The left wing of our aircraft slides off for transport. Please design the rib that ends it. Distances are outboard from the aircraft's centreline, stations back from the nose, heights from the chord plane.

The wing's 1.2 mm skins begin 119 out; their section runs from station 388 to 645, 24 up and 14 down. The fuselage's face is 108 out, with its nose at station 381. Through the rib pass or fit:

- a carbon sleeve, 26 outside, at station 462, height 4
- an 8 x 32 mm pin at 572, height 2, half of it standing out toward the fuselage
- a connector plug at 520, height 3.5: panel cut-out 43 x 12, flange 53 x 12.5 x 1, holes 47 apart, flange back 109.3 out.

To hold the wing on, the fuselage offers a pocket 14.6 wide and 10.6 high at station 422, height 3.85. An M4 screw drops into it 99.5 out.

Lift rotors on the wing twist it: the pin sees up to 250 N vertically, balanced at the sleeve. 100 a year.

The pin's 250 N must travel 110 mm forward to the sleeve, and the connector's cut-out lies in its path. That decides the shape. The rib is sintered PA12, mostly hollow, with a 2.5 mm face, and 1.4 mm walls where it enters the skins. For 58 mm round the cut-out it is solid and 11.7 mm deep, so the strips above and below the hole can carry the load past it.

A plug 9 mm long enters the skins and is bonded to both. Outside it, a cuff continues the wing's surface to the joint, with its nose brought forward 6 mm to meet the fuselage. At the trailing edge, from station 612 aft, the cuff is cut back by 3 mm. This relief is deeper than the 2.5 mm face, so it lies behind the hollow, which ends at station 609; that leaves a wall of 1.4 mm. If it began 9 mm further forward, it would break through the face into the hollow, and leave a slot of about 6 x 3 mm that lets rain into the wing.

The face stands 0.3 mm back from the fuselage. Only two rings, round the sleeve and the pin, touch it, so the wing stops on small, definite lands.

A tongue of 16 x 14 x 10 mm enters the pocket and holds a threaded M4 insert, melted in from above. Its end is chamfered by 1 mm to find the pocket. The connector's flange lies in a recess 1 mm deep.

CAD program (CadQuery, mm):

```python
"""Left root rib.

x runs to the right from the aircraft's centreline, so this rib lies at negative x; y runs forward from the nose, so y = -station; z is the height above the chord plane. The rib is drawn for the right wing and mirrored.
"""

import math
import cadquery as cq

UPPER, LOWER = 1, -1
GAP = 0.15  # glue line behind a skin; play a side in a sintered or laser-cut hole
FIT = 0.1  # play in a drilled hole; glue line under a fairing
PRINT_WALL = 1.4
SKIN = 1.2
CREST, EDGE, WEDGE, WEDGE_ANGLE = 0.3, 0.6, 41, 5.5  # aerofoil: crest at this share of the chord; half thickness, length and half angle of its straight tail

# The wing is a straight tapered surface. Each pair holds at the root and at the tip.
WING_ROOT, WING_TIP = 119, 1345
WING_LEAD = (388, 466)  # station of the leading edge
WING_TRAIL = (645, 602)  # station of the trailing edge
WING_UP = (24, 11)  # height of the crest above the chord
WING_DOWN = (14, 7)  # depth below it

WING_JOINT = 108
JOINT_GAP = 0.3
CUFF_NOSE = 6
PLUG = 9  # by which root ribs and tips enter the skins
RIB_GAP, NOSE_BEAD, CREST_PLAY = 0.19, 0.6, 0.25  # glue line round a rib, and more of it at the nose and the crest
JOINER_AT = 462
JOINER_Z = 4
TORQUE_D = 26  # the wing's sleeve, wound at 45 degrees: it takes the boom's pitching moment to the root rib, 540 N m2 beside the skins' 210
LOCK_AT, LOCK_X, LOCK = 422, 99.5, (16, 14, 10)  # tongue of the wing lock
PIN_AT = 572
PIN_Z = 2
PIN_D = 8
PIN_L = 32
DSUB_AT = 520
DSUB_Z = 3.5
DSUB_HOLES = 47
DSUB_FLANGE = (53, 12.5)
DSUB_CUT = (43, 12)
DSUB_FRAME = 58  # the root rib is solid round its plug, and carries the pin's load past the cut-out
SLOPE = math.tan(math.radians(WEDGE_ANGLE))
BEHIND = SKIN + RIB_GAP
CUFF = WING_JOINT + JOINT_GAP


def steps(a, b, count):
    return [a + (b - a) * k / count for k in range(count + 1)]


def wedge(ahead):
    """Half thickness of an aerofoil's straight tail."""
    return EDGE + SLOPE * ahead


def nose(t, top, inset):
    """Height on a four-digit NACA nose; t is the root of the share of the way to the crest. An inset nose is sharper, which keeps a wall even."""
    naca = lambda u: 0.2969 * math.sqrt(u) - 0.126 * u - 0.3516 * u ** 2 + 0.2843 * u ** 3 - 0.1015 * u ** 4
    return top * naca(CREST * t * t) / naca(CREST) - 1.3 * inset * t * (1 - t) ** 2


def section(x, lead=0, thick=0):
    """The wing's section at x, made longer at the nose and thicker: stations of its leading and trailing edges, height and depth of its crest."""
    at = lambda pair: pair[0] + (pair[1] - pair[0]) * (x - WING_ROOT) / (WING_TIP - WING_ROOT)
    return at(WING_LEAD) - lead, at(WING_TRAIL), at(WING_UP) + thick, at(WING_DOWN) + thick


def inside(x):
    """The section at x of what goes between the skins. It leaves room for the glue bead in the nose, and for the wing skins' rough inside."""
    return section(x, -NOSE_BEAD, -CREST_PLAY)


def surface(foil, side, inset, back):
    """Points of the nose's spline and of the Bezier curve behind it, then the end of the straight tail, back before the trailing edge."""
    lead, trail, up, down = foil
    crest, tail = lead + CREST * (trail - lead), trail - WEDGE
    lead += inset
    top, low = (up if side == UPPER else down) - inset, wedge(WEDGE) - inset
    third = (tail - crest) / 3
    front = [(-lead - (crest - lead) * t * t, side * nose(t, top, inset)) for t in steps(0, 1, 8)]
    middle = [(-crest, side * top), (-crest - third, side * top), (third - tail, side * (low + SLOPE * third)), (-tail, side * low)]
    return front, middle, (back - trail, side * (wedge(back) - inset))


def prism(foil, x0, x1, inset=0, back=0):
    """A whole aerofoil, drawn straight from x0 to x1."""
    back = max(back, (inset + 0.5 - EDGE) / SLOPE)
    upper_front, upper_middle, upper_end = surface(foil, UPPER, inset, back)
    lower_front, lower_middle, lower_end = surface(foil, LOWER, inset, back)
    return (
        cq.Workplane("YZ", origin=(x0, 0, 0))
        .spline(upper_front, parameters=list(range(len(upper_front))))
        .bezier(upper_middle)
        .lineTo(*upper_end)
        .lineTo(*lower_end)
        .lineTo(*lower_middle[-1])
        .bezier(lower_middle[::-1])
        .spline(lower_front[::-1], parameters=list(range(len(lower_front))))
        .close()
        .extrude(x1 - x0)
    )


def on_cuff(y, z):
    """A workplane on the cuff's inboard face, centred at y and z."""
    return cq.Workplane("YZ", origin=(CUFF, y, z))


def make_right_root_rib():
    root, inner = WING_ROOT, WING_ROOT + PLUG
    bosses = [
        on_cuff(-JOINER_AT, JOINER_Z).circle(TORQUE_D / 2 + 2).extrude(inner + 2 - CUFF),
        on_cuff(-PIN_AT, PIN_Z).circle(PIN_D / 2 + 3).extrude(inner + 2 - CUFF),
        on_cuff(-LOCK_AT, 5).rect(24, 50).extrude(6),
        on_cuff(-DSUB_AT, 5).rect(DSUB_FRAME, 50).extrude(root + 1 - CUFF),
    ]
    hollow = prism(inside(inner), CUFF + 2.5, inner + 1, BEHIND + FIT + PRINT_WALL, 36)
    for boss in bosses:
        hollow = hollow.cut(boss)

    part = (
        prism(section(root, CUFF_NOSE), CUFF, root)
        .union(prism(inside(inner), root, inner, BEHIND + FIT, 24))
        .cut(hollow)
    )

    # relief at the trailing edge, behind the hollow
    trail = -WING_TRAIL[0]
    relief = (
        cq.Workplane("XY")
        .polyline([(CUFF - 1, trail + 39), (CUFF - 1, trail - 1), (CUFF + 3, trail - 1), (CUFF + 3, trail + 33)])
        .close()
        .extrude(10, both=True)
    )
    part = part.cut(relief)

    tongue = cq.Workplane("XY").box(*LOCK).translate((CUFF - LOCK[0] / 2, -LOCK_AT, JOINER_Z))
    part = part.union(tongue).faces("<X").edges().chamfer(1)
    part = (
        part.copyWorkplane(cq.Workplane("XY", origin=(0, 0, JOINER_Z + LOCK[2] / 2)))
        .pushPoints([(LOCK_X, -LOCK_AT)])
        .cboreHole(4.4, 5, 8, LOCK[2])  # for an M4 insert
    )

    # lands, on which the wing stops
    part = part.union(
        on_cuff(-JOINER_AT, JOINER_Z).circle(TORQUE_D / 2 + 3).circle(TORQUE_D / 2 + GAP).extrude(-JOINT_GAP)
    ).union(
        on_cuff(-PIN_AT, PIN_Z).circle(PIN_D / 2 + 2.5).circle(PIN_D / 2 + GAP).extrude(-JOINT_GAP)
    )

    dsub = on_cuff(-DSUB_AT, DSUB_Z)
    return (
        part.cut(on_cuff(-JOINER_AT, JOINER_Z).circle(TORQUE_D / 2 + GAP).extrude(25))
        .cut(dsub.rect(*DSUB_CUT).extrude(25).edges("|X").fillet(2))
        .cut(dsub.pushPoints([(-DSUB_HOLES / 2, 0), (DSUB_HOLES / 2, 0)]).circle(0.88).extrude(25))
        .cut(dsub.rect(DSUB_FLANGE[0] + 0.6, DSUB_FLANGE[1] + 0.6).extrude(1).edges("|X").fillet(1))
        .cut(on_cuff(-PIN_AT, PIN_Z).circle(PIN_D / 2 + GAP).extrude(PIN_L / 2))
    )


result = make_right_root_rib().mirror("YZ")
```
